- One half of a sealed float that helps to right a pool cleaner. The two halves together must lift at least 0.7 N.
- Datum: the seam plane, square to the float's axle.
- Axle: 5.2 mm, right through the middle; the float turns on it.
- Fork: 42.8 mm between its faces, centred on the seam. Between them, nothing else stands within 45 mm of the axle.
- Lid: it closes the cup at the seam, with a lip 2 mm long and 61.8 mm outside. It carries the melting ridges of an ultrasonic weld, at radii 31.6 and 3.9 mm.
- Water up to 2 m deep, 0.2 bar from outside; chlorine and sun.
- 30,000 a year.

An ultrasonic weld that must stay airtight suits ABS, and a round cup needs only a plain two-part mould. Plain ABS turns brittle in the sun, so the grade must be UV-stabilised and chlorine-resistant.

At 67 mm across and 21 mm deep, with walls nearly 3 mm thick at the end and 4 mm round the side, the closed float displaces about 128 cm³ and weighs about 43 g. It lifts (0.128 - 0.043) × 9.81 = 0.8 N. Its 42 mm width leaves 0.4 mm to each side of the fork.

The axle runs through a tube moulded in the middle, so the air room needs no shaft seal. The tube's bore is 5.6 mm at the outer end and opens with draft toward the seam. Rim and tube end in flat faces at the same level, and both weld in one shot. A step inside the rim, 2.1 mm deep, takes the lid's lip with 0.05 mm all round.

At 2 m depth the flat end sees about 3 MPa (1.24 × 0.02 × 31² / 2.8²), even without the tube's support.

The model, in FreeCAD:

```python
"""Float cup."""

import math
import FreeCAD as App
import Part
from FreeCAD import Vector

DRAFT = 0.6  # degrees, on the deep faces of the mouldings
FLOAT_R = 33.5
FLOAT_W = 42
FLOAT_WALL = 2.8
FLOAT_EDGE = 9
AXLE_BORE = 5.6


def tan(angle):
    return math.tan(math.radians(angle))


def taper(length):
    """What a face of that length leans by its draft."""
    return abs(length) * tan(DRAFT)


def outline(points):
    """A face in the XZ plane through corners (x, z), or (x, z, radius) where they are rounded."""
    corners = [Vector(p[0], 0, p[1]) for p in points]
    edges = []
    first = last = None
    for i, p in enumerate(points):
        start = end = corner = corners[i]
        arc = None
        if len(p) > 2 and p[2]:
            u = (corners[i - 1] - corner).normalize()
            v = (corners[(i + 1) % len(corners)] - corner).normalize()
            half = u.getAngle(v) / 2
            start = corner + u * (p[2] / math.tan(half))
            end = corner + v * (p[2] / math.tan(half))
            middle = corner + (u + v).normalize() * (p[2] / math.sin(half) - p[2])
            arc = Part.Arc(start, middle, end).toShape()
        if last is None:
            first = start
        else:
            edges.append(Part.LineSegment(last, start).toShape())
        if arc:
            edges.append(arc)
        last = end
    edges.append(Part.LineSegment(last, first).toShape())
    return Part.Face(Part.Wire(edges))


def turned(points):
    """A body of revolution about Z, from corners (radius, z)."""
    return outline(points).revolve(Vector(0, 0, 0), Vector(0, 0, 1), 360)


FLOAT_GROOVE, FLOAT_STEP = 1.5, 1.2

top, r, w = FLOAT_W / 2, FLOAT_R - FLOAT_STEP, FLOAT_WALL
joint = [(r - w, 2.1), (r - w / 2 + 0.05, 2.1), (r - w / 2 + 0.05, 0)]
axle = AXLE_BORE / 2

result = turned([*joint, (r, 0), (r, FLOAT_GROOVE), (FLOAT_R, FLOAT_GROOVE), (FLOAT_R - 0.7, top - 2.2, FLOAT_EDGE), (6, top - 0.3), (5.5, top), (axle, top), (axle + taper(top), 0),
                 (axle + 1.9, 0), (axle + 2.2, top - 0.3 - w, 1), (r - w - 0.4, top - 2.2 - w, FLOAT_EDGE - w - 1)])
Part.show(result)
```
